In a spring-closed holding brake, this plate is pushed against a friction disc by six springs and drawn back 0.12 mm by a ring magnet. From the brake's axis, the magnet has an inner pole from radius 5.25 to 8.5 and an outer one from 13.1 to 17. The springs press 13.7 N each at radius 15, every 60° from 0°. Three fixed spacers 3.5 mm across stand at radius 15.2, at 30°, 150° and 270°, and must stop the plate from turning against 0.34 N m. The lining touches it from radius 10.8 to 13. A 9.8 mm shaft passes through, and the coil's two thin leads pass at 330°. The housing's bore is 34.4 mm. Each motor has one, so 20,000 a year.

The plate is part of the magnet's circuit, so it is low-carbon steel. At the inner pole's edge its section is 2π x 8.5 x 2.4 = 128 mm², about equal to the 132 mm² of pole that it faces. That sets the 2.4 mm thickness.

Notches 3.7 mm wide ride on the spacers with 0.1 mm a side. Each spacer takes 0.34 / 0.0152 / 3 = 7.5 N. There are six notches, not three, so that one always lies over the leads however the plate is put in. They end at radius 13.05, just outside the lining, and leave solid land under every spring.

The flat outline suits stamping. Both faces are then ground, since the whole stroke is only 0.12 mm, and blackened. The 11 mm hole clears the shaft by 0.6 mm.

The part in CadQuery (millimetres):

```python
"""Brake armature. Three notches ride on the spacers; one of the others passes the coil's leads, whichever way it is put in."""

import cadquery as cq

BRAKE_PLATE_D = 33.6
ARMATURE_T = 2.4
ARMATURE_HOLE = 11
SPACER_TURN = 30
GUIDE_W = 3.7
GUIDE_R = 14.9
hole = ARMATURE_HOLE
notches = 6
start = GUIDE_R
width = GUIDE_W
thickness = ARMATURE_T

slots = (
    cq.Workplane("XY")
    .polarArray(start + 2, SPACER_TURN, 360, notches)
    .slot2D(4 + width, width)
    .extrude(thickness)
)

plate = (
    cq.Workplane("XY")
    .circle(BRAKE_PLATE_D / 2)
    .circle(hole / 2)
    .extrude(thickness)
    .cut(slots)
)

result = plate
```
